A pump head's soft PTFE plates, 116 mm across, creep under load and need a stiff plate on top to spread the clamping. Twelve M4 countersunk screws with 8.4 mm heads hold the rim at 51.5 mm radius, and three more M4 screws, 16 mm apart on a line through the centre that is turned 10° anticlockwise from a rim screw, seen from above, draw the plates below up against it with 210 N each, through 8 mm disc springs on its top. Under vacuum the air loads the whole plate with 1 bar, and the roof below has only 0.15 mm to the moving diaphragm. The head is wiped with ethanol, and 4,000 plates are needed a year.

Stiffness settles the thickness. I count the PTFE for nothing, since it creeps, and take the plate as a disc held at the screws' radius of 51.5 mm. At 5 mm of aluminium, 1 bar bends it 0.05 mm, a third of the clearance, with 13 MPa of stress. The three middle screws only draw the plates together, so they don't lower the roof. Deflection goes with the cube of thickness, so 3 mm would give 0.25 mm and use up the clearance.

A flat disc of 6061-T6 is laser cut, countersunk, tumbled and anodised against wiping and stray vapour.

The countersinks are 9.4 mm across, a little wider than the heads, so the screws seat on the cone. They go 2.45 mm deep and leave a straight hole below. The three middle holes are plain 4.5 mm, with a flat face round them for the springs. The upper edge has a 0.6 mm chamfer.

The model, in build123d:

```python
"""Top plate."""

from build123d import *

M4_CLEAR = 4.5
HEAD_D = 116
EDGE = 0.3
TOP_H = 5
RIM_SCREWS = PolarLocations(51.5, 12, rotate=False).locations
RIM_SINK_D = 9.4
ROW_PITCH, ROW_ANGLE = 16, 10
ROW_SCREWS = [Location(Vector(k * ROW_PITCH, 0).rotate(Axis.Z, ROW_ANGLE)) for k in (-1, 0, 1)]
UP = (Align.CENTER, Align.CENTER, Align.MIN)

with BuildPart() as plate:
    Cylinder(HEAD_D / 2, TOP_H, align=UP)
    chamfer(plate.edges().sort_by(Axis.Z)[-1], 2 * EDGE)
    with Locations((0, 0, TOP_H)):
        with Locations(*RIM_SCREWS):
            CounterSinkHole(M4_CLEAR / 2, RIM_SINK_D / 2, counter_sink_angle=90)
        with Locations(*ROW_SCREWS):
            Hole(M4_CLEAR / 2)

result = plate.part
```
